The neck of a robot's welding torch carries current, shielding gas and wire from the holder to the tip, and sets the torch's angle.

- Current: 350 A at 60 % duty.
- Rear end: brazed 11 mm deep into a brass plug with a 16 mm socket.
- Front end: the gas diffuser screws in with an M12 thread, 12 mm long. Its seat lies about 166 mm ahead of the socket's floor and 31 mm aside, tilted 30 degrees.
- Inside: a wire liner 4 mm across, with gas flowing round it.
- Outside: an insulating sleeve to 17 mm, then a rigid bent jacket with a 19.5 mm bore, which is slid on from the tip and round the curve.
- Straight for at least 72 mm from the socket's floor, for the clamping parts.
- Heat from the arc; 300 a year.

Copper tube does all three jobs at once: its wall carries the current, its bore the gas and the liner. It measures 15.9 mm outside with a 2.8 mm wall, or 115 mm² of copper. The steady current is 350 × √0.6 = 271 A, so 2.4 A/mm², and 3.2 at the thread, where the wall is thinnest.

The bore of 10.3 mm is also the right size for tapping M12. The thread is cut 18 mm deep straight into the tube, without a joint at the hot end.

A rigid jacket can only slide round a gentle, even curve. The neck is therefore one arc of 30 degrees on a radius of 140 mm, between straight ends of 75 and 24 mm. That radius is almost nine tube diameters, so the tube stays round in the bender and the liner runs through without a kink.

CAD program (CadQuery, mm):

```python
"""Swan neck. z runs forward along its rear end, with the floor of the plug's socket at z = 246; the bend leads toward -y."""

import math

import cadquery as cq

NECK_D, NECK_WALL, NECK_START, NECK_BEND, NECK_R, NECK_ANGLE, NECK_TAIL = 15.875, 2.8, 246, 321, 140, 30, 24
NECK_THREAD = 18
NECK_END = (
    cq.Location((0, -NECK_R, NECK_BEND))
    * cq.Location((0, 0, 0), (1, 0, 0), NECK_ANGLE)
    * cq.Location((0, NECK_R, NECK_TAIL))
)


def along_neck(bore, outside, start):
    """A tube that follows the neck's bend, from level start to the neck's end."""
    angle = math.radians(NECK_ANGLE)
    path = (
        cq.Workplane("YZ")
        .moveTo(0, start)
        .lineTo(0, NECK_BEND)
        .tangentArcPoint((NECK_R * (math.cos(angle) - 1), NECK_R * math.sin(angle)))
        .polarLine(NECK_TAIL, 90 + NECK_ANGLE)
    )
    return (
        cq.Workplane("XY", origin=(0, 0, start))
        .circle(outside / 2)
        .circle(bore / 2)
        .sweep(path)
    )


neck = along_neck(NECK_D - 2 * NECK_WALL, NECK_D, NECK_START).cut(
    cq.Workplane(cq.Plane(NECK_END)).circle(12 / 2).extrude(-NECK_THREAD)
)

result = neck
```
